- Job: close the rear end of a servo motor over its encoder, and come off for service. Datum: shaft axis and the lid's joint face, z rearward.
- The housing in front is 155 square with hollowed corners. Between them lies a gasket squeezed to 0.8 mm.
- Threads in the housing: M4, 7 deep, at (±56, ±43). Two 4 mm dowels stand at (±72.5, 0).
- The housing's own screw heads lie in its corners at (69.5, 33.2), repeated every 90°, and must be covered.
- The encoder, 56 across, reaches z = 19.4. A cable loop above it reaches z = 12.
- Free length: 48 mm.
- Coolant splash, IP64. No load but the gasket's push.
- 10,000 a year.

Only the middle has to be deep, so the lid has two heights. An upright block 103 mm wide runs back 38.5 mm over the encoder. The lobes at each side stop at 13.5 mm, where the four screws sit on flat ground beside the block. M4 × 20 screws then reach 5.7 mm into the housing's threads.

It is die cast in A380, with 2 degrees of draft, 4 mm walls at the joint and a 4 mm roof. Everything opens toward the joint, so the die needs no slides, and one set-up faces the joint and drills the holes.

The joint follows the housing's full outline, so the corners cover its screw heads. They are cored out with 10 mm pins to avoid thick metal. The dowel holes are 4.2 mm, free on the 4 mm dowels, so that the lid lifts off by hand. Inside, 15 mm stay free behind the encoder.

The model, in CadQuery:

```python
"""Lid."""

import math
import cadquery as cq

HALF = 77.5  # half the square
LOBE_HALF = 38
FLANK_ANGLE = 27  # the hollows take an M10 cap screw on its washer of 18 (ISO 7092)
LOBE_R = 8
HOLLOW_R = 15
CORNER = (HALF - LOBE_R, 33.2)  # a screw in the corner of a lobe
STOCK = 0.6  # on cast faces that are machined
DRAFT_IN = 2
CAST_R, ROOM_R = 1.5, 3
COVER_WALL = 4
LID_AT = 138.5
END_AT = 177
WALL_BOSS_D = 7.4
HOUSING_POCKET_R = 5
POCKET_WALL = 3.5
LID_L, LID_EAR, LID_HALF, LID_ROOF = END_AT - LID_AT, 13.5, 51.5, 4
LID_R, EAR_R = 6, 1.2
LID_SCREW = (56, 43)  # beside the hollows and the lid's upright middle, so that the gasket is squeezed all round
DOWEL_X = 72.5
DOWEL_DEPTH = 7
DOWEL_FREE = 4.2
CLEAR = {2.5: 2.9, 3: 3.4, 4: 4.5, 5: 5.5, 6: 6.6}


def polar(radius, angle):
    return radius * math.cos(math.radians(angle)), radius * math.sin(math.radians(angle))


def turned_by(point, angle):
    c, s = polar(1, angle)
    return point[0] * c - point[1] * s, point[0] * s + point[1] * c


QUARTERS = (0, 90, 180, 270)
HOUSING_SCREWS = [turned_by(CORNER, a) for a in QUARTERS]
LID_SCREWS = [(a * LID_SCREW[0], b * LID_SCREW[1]) for a in (-1, 1) for b in (-1, 1)]
DOWELS = [(DOWEL_X, 0), (-DOWEL_X, 0)]


def drafted(sketch, z0, z1, angle, radius):
    """A prism that narrows from z0 to z1, with its far edge rounded."""
    return (
        cq.Workplane("XY", origin=(0, 0, z0))
        .placeSketch(sketch)
        .extrude(z1 - z0, taper=angle)
        .faces(">Z")
        .edges()
        .fillet(radius)
    )


def lean(height, angle):
    return abs(height) * math.tan(math.radians(angle))


def dowel_hole(d):
    """A countersunk hole of d, up from z = 0, with the drill's 140 degree point."""
    drilled = DOWEL_DEPTH + 1
    return (
        cq.Workplane("XZ")
        .polyline([
            (0, -0.2),
            (d / 2 + 0.5, -0.2),
            (d / 2, 0.3),
            (d / 2, drilled),
            (0, drilled + lean(d / 2, 20)),
        ])
        .close()
        .revolve(360, (0, 0, 0), (0, 1, 0))
    )


def offset(sketch, *amounts):
    """The sketch's outline, offset by each amount in turn."""
    wire = sketch.reset().wires().val()
    for amount in amounts:
        wire = wire.offset2D(amount, "arc")[0]
    return cq.Sketch().face(wire)


def lobes():
    """The body's section: a square whose corners are hollowed for the mounting bolts."""
    slope = math.tan(math.radians(FLANK_ANGLE))
    hollow = (LOBE_HALF + HALF * slope) / (1 + slope)
    points = [turned_by(p, a) for a in QUARTERS for p in ((HALF, -LOBE_HALF), (HALF, LOBE_HALF), (hollow, hollow))]
    return (
        cq.Sketch()
        .polygon([*points, points[0]])
        .vertices("<X or >X or <Y or >Y")
        .fillet(LOBE_R)
        .reset()
        .vertices(cq.selectors.BoxSelector((-hollow - 5, -hollow - 5, -1), (hollow + 5, hollow + 5, 1)))
        .fillet(HOLLOW_R)
        .reset()
    )


def cover_room(wall, half_width=HALF):
    """The inside of a casting at its open end."""
    # The room round a screw head in the corner of a lobe, open to both of its sides
    radius = HOUSING_POCKET_R + POCKET_WALL
    reach = 20 - radius
    pocket = cq.Sketch().rect(40, 40).vertices().fillet(radius).reset().wires().val()
    inside = (
        offset(lobes(), -wall)
        .rect(2 * half_width, 2 * HALF, mode="i")
        .push(LID_SCREWS + DOWELS)
        .circle(WALL_BOSS_D / 2, mode="s")
        .reset()
        .push([turned_by((CORNER[0] + reach, CORNER[1] + reach), a) for a in QUARTERS])
        .face(pocket, mode="s")
        .reset()
        .clean()
    )
    return offset(inside, -ROOM_R, ROOM_R)


def lid_casting():
    middle = (
        lobes()
        .rect(2 * LID_HALF, 2 * HALF + 2, mode="i")
        .vertices("<X or >X")
        .fillet(LOBE_R)
        .reset()
    )
    casting = (
        drafted(lobes(), -STOCK, LID_EAR, DRAFT_IN, EAR_R)
        .union(drafted(middle, -STOCK, LID_L, DRAFT_IN, LID_R))
        .cut(drafted(cover_room(COVER_WALL), -STOCK, LID_EAR - LID_ROOF, DRAFT_IN, CAST_R))
        .cut(drafted(cover_room(COVER_WALL, LID_HALF - COVER_WALL), -STOCK, LID_L - LID_ROOF, DRAFT_IN, CAST_R))
    )
    # The corners that cover the housing screws are cored out
    for points, depth in ((HOUSING_SCREWS[::2], LID_EAR - LID_ROOF), (HOUSING_SCREWS[1::2], LID_L - LID_ROOF)):
        core_pin = drafted(cq.Sketch().circle(10 / 2), -STOCK, depth, 3, 0.8)
        for x, y in points:
            casting = casting.cut(core_pin.translate((x, y, 0)))
    return casting


stock = cq.Workplane("XY").rect(4 * HALF, 4 * HALF).extrude(-2 * STOCK)
screw_holes = cq.Workplane("XY").pushPoints(LID_SCREWS).circle(CLEAR[4] / 2).extrude(LID_L)

part = lid_casting().cut(stock).cut(screw_holes)
for x, y in DOWELS:
    part = part.cut(dowel_hole(DOWEL_FREE).translate((x, y, 0)))

result = part
```
